A drone's outer wing is kept on by a grooved pin that snaps past a small sprung catch; please design that catch piece. The pin is stainless, 8 mm in diameter, with a conical nose starting at 3 mm. Its groove is 4.4 mm in diameter and 3.1 wide.

The piece rides in a printed slider 17.4 mm wide, which reaches 10 mm above and 13 below the pin's axis when latched. A spring pushes the slider down; a finger lifts it 2.3 mm to release. The nose must also be able to lift it by itself as the wing is pushed on. Pull on the pin is about 60 N. The wing comes off every working day, outdoors, often with grit about. 200 a year.

Every fitting drags a steel cone across this edge, so a printed lip in the slider would wear. I make the catch a separate plate of 304 stainless, laser-cut, 2 mm thick. In the 3.1 mm groove that leaves 1.1 mm of play for grit and for setting the pin.

The hole is 9.6 mm and sits 2.3 mm below the pin's axis when latched. Lifting the slider its full 2.3 mm therefore centres it, with 0.8 mm clear all round. Latched, its upper edge lies 2.5 mm above the axis: 0.3 clear of the groove's root and 1.5 behind the pin's shoulder. The nose starts at a radius of 1.5, so it always enters below that edge and wedges it up.

The outline is 14 × 17 mm, with 5 mm of steel above the hole, where the pin pulls, and 2.2 mm beside it. It is glued into the slider, tumbled to take the burr off the working edge, and passivated.

The part in CadQuery (millimetres):

```python
"""Latch plate."""

import cadquery as cq

LATCH_TRAVEL = 2.3
LATCH_PIN_D = 8
LATCH_PLATE = (14, 17, 2)

result = (
    cq.Workplane("XY")
    .moveTo(0, -1)
    .rect(*LATCH_PLATE[:2])
    .extrude(LATCH_PLATE[2])
    .edges("|Z")
    .fillet(1)
    .faces(">Z")
    .workplane(origin=(0, -LATCH_TRAVEL, 0))
    .hole(LATCH_PIN_D + 1.6)
)
```
